- Protects a motor's power socket from dust and knocks in the carton and on the shelf. The installer pulls it off by hand and throws it away.
- The socket is a rigid plastic collar, 15.4 x 8 mm outside at its foot with 1.5 mm corners, and 6.3 mm high. It narrows by 0.5° a side toward its rim.
- Four contact pins inside the collar end 1 mm below the rim.
- The collar stands in the middle of a shallow gasket recess, 18.2 x 10.8 mm. The cap should reach the recess's floor without touching its edge.
- It must not fall off when the motor is turned over.
- 60,000 a year.

The cap should hold by itself and come off with two fingers, so it is a soft hood that is slightly too small. TPE stretches over the collar and is injection moulded in one shot, without the curing that rubber needs.

Inside, the mouth is 15.0 x 7.6 mm, 0.2 mm a side less than the collar. That stretches the short way by 0.4 / 7.6, about 5%. The walls lean 0.5° like the collar, so the grip is even from foot to rim. They run straight for 6.3 mm, the collar's full height.

A wall of 1.35 mm makes the outside 17.7 x 10.3 mm as moulded and at most 18.1 x 10.7 mm once stretched, which still leaves 0.05 mm all round in the gasket recess. Above the walls the hood closes in a hipped roof, 10.7 mm high in all, well clear of the pins. Nothing inside is undercut, so the core pulls straight out.

CAD program (build123d, mm):

```python
"""Power cap."""

import math
from build123d import *

FINE_DRAFT = 0.5
SHROUD = (15.4, 8)
SHROUD_R = 1.5
CAP_WALL, CAP_GRIP, CAP_BEND = 1.35, 0.2, 0.7
POWER_CAP_EAVES, POWER_CAP_ROOF, POWER_CAP_RIDGE = 8, 2.7, 10


def tan(degrees):
    return math.tan(math.radians(degrees))


def polar(radius, degrees):
    return radius * math.cos(math.radians(degrees)), radius * math.sin(math.radians(degrees))


size = SHROUD
radius = SHROUD_R
eaves = POWER_CAP_EAVES
roof = POWER_CAP_ROOF
ridge = POWER_CAP_RIDGE

def hood(wall):
    length, width, r = (size[0] + 2 * (wall - CAP_GRIP), size[1] + 2 * (wall - CAP_GRIP), radius + wall - CAP_GRIP)
    wall_h, bend = eaves - CAP_WALL - CAP_BEND / 2, CAP_BEND + wall
    shoulder = [(wall_h + rise, wall_h * tan(FINE_DRAFT) + bend - reach) for reach, rise in (polar(bend, a) for a in range(0, 61, 15))]
    with BuildPart() as solid:
        for z, inset in [(0, 0), *shoulder]:
            with BuildSketch(Plane.XY.offset(z)):
                RectangleRounded(length - 2 * inset, width - 2 * inset, r - inset)
        with BuildSketch(Plane.XY.offset(eaves + roof - CAP_WALL + wall)):
            RectangleRounded(ridge, 0.6, 0.25)
        loft(ruled=True)
    return solid.part

outside, inside = hood(CAP_WALL), hood(0)
with BuildPart() as cap:
    add(outside)
    add(inside, mode=Mode.SUBTRACT)

result = cap.part
```
